A rubber-driven propeller shaft must be held while wound. Design the ratchet wheel for it, two a year, running in fresh water.

Take y along the 4 mm shaft from the propeller's plane. The pawl is a 4 mm round pin that points at the shaft at y = 134. A light spring presses its tip in to radius 12 mm; drawn out, the tip stands at 16 mm, and its guide begins at 17.5 mm. Seen from the propeller, the rubber turns the shaft clockwise: the wheel must hold against 0.15 N m that way and click past the pin the other way.

A 1.5 mm cross pin through the shaft at y = 72 drives the part; a pin hole near the pawl would weaken the shaft too much. Up to y = 84 keep within radius 11 mm. Whoever winds may let go between two teeth, and the shaft then runs on until it is caught. That knock must stay under 1 N m.

The distance between pawl and cross pin is put to use as a torsion spring. The wheel, 30 mm across and 7 mm wide, sits at the pawl. A sleeve 7 mm across and 55 mm long joins it to a 10 mm hub at the cross pin.

Eight teeth let the shaft run on by 45 degrees at most: 0.15 × 0.785 = 0.12 J. With nylon's shear modulus of about 0.6 GPa, the sleeve takes that up, and the shaft's further push, at some 0.9 N m, twisting 23 degrees at 15 MPa. Fillets of 1.2 mm ease both its ends.

Each tooth has a square flank that meets the pin and a ramp that lifts it. The gap is 4.4 mm wide for the 4 mm pin, and its root at 11.8 mm clears the tip.

PA12 bears the clicks and the twist, and powder printing makes the whole shape without supports. The 4.1 mm bore is 69 mm long, so it is drilled to size from both ends.

The model, in build123d:

```python
"""Lock wheel. A ratchet wheel: running ahead, a tooth's square flank meets the pin; winding, its ramp lifts the pin.

Here z runs along the shaft, the same way as the brief's y, and z = 0 is at the pawl, y = 134.
"""

from math import asin, cos, degrees, radians, sin
from build123d import *

SHAFT_D = 4
SHAFT_PIN_D = 1.5
LOCK_Y, LOCK_WHEEL_R, LOCK_WHEEL_W, LOCK_HUB = 134, 15, 7, (10, 7)
LOCK_SLEEVE_D, LOCK_SLEEVE_L, LOCK_SLEEVE_FILLET = 7, 55, 1.2
LOCK_TEETH, LOCK_ROOT_R, LOCK_GAP, LOCK_LAND = 8, 11.8, 4.4, 4  # the land on a tooth's tip is in degrees
DOWN = (Align.CENTER, Align.CENTER, Align.MAX)
TO_STARBOARD = Rot(0, 90, 0)


def polar(angle, r):
    """x and y of a point round the shaft; the angle counts from +y toward +x."""
    return r * sin(radians(angle)), r * cos(radians(angle))


def outline(points, plane=Plane.XY):
    with BuildSketch(plane) as sketch:
        with BuildLine():
            Polyline(points, close=True)
        make_face()
    return sketch.sketch


def cross_hole(z, d):
    with Locations(Pos(0, 0, z) * TO_STARBOARD):
        Cylinder(d / 2, 40, mode=Mode.SUBTRACT)


LOCK_HUB_PIN_Y = LOCK_Y - LOCK_WHEEL_W / 2 - LOCK_SLEEVE_L - LOCK_HUB[1] / 2

half = LOCK_GAP / 2
ramp_end = polar(degrees(asin(half / LOCK_WHEEL_R)) - 360 / LOCK_TEETH + LOCK_LAND, LOCK_WHEEL_R)
gap = outline([(half, LOCK_WHEEL_R + 3), (ramp_end[0], LOCK_WHEEL_R + 3), ramp_end, (-half, LOCK_ROOT_R), (half, LOCK_ROOT_R)])
with BuildPart() as wheel:
    with BuildSketch():
        Circle(LOCK_WHEEL_R)
        with PolarLocations(0, LOCK_TEETH):
            add(gap, mode=Mode.SUBTRACT)
    extrude(amount=LOCK_WHEEL_W / 2, both=True)
    with Locations((0, 0, -LOCK_WHEEL_W / 2)):
        Cylinder(LOCK_SLEEVE_D / 2, LOCK_SLEEVE_L, align=DOWN)
    with Locations((0, 0, -LOCK_WHEEL_W / 2 - LOCK_SLEEVE_L)):
        Cylinder(LOCK_HUB[0] / 2, LOCK_HUB[1], align=DOWN)
    fillet(wheel.edges().filter_by(GeomType.CIRCLE).group_by(SortBy.RADIUS)[0], LOCK_SLEEVE_FILLET)
    Hole(SHAFT_D / 2 + 0.05)
    cross_hole(LOCK_HUB_PIN_Y - LOCK_Y, SHAFT_PIN_D)

result = wheel.part
```
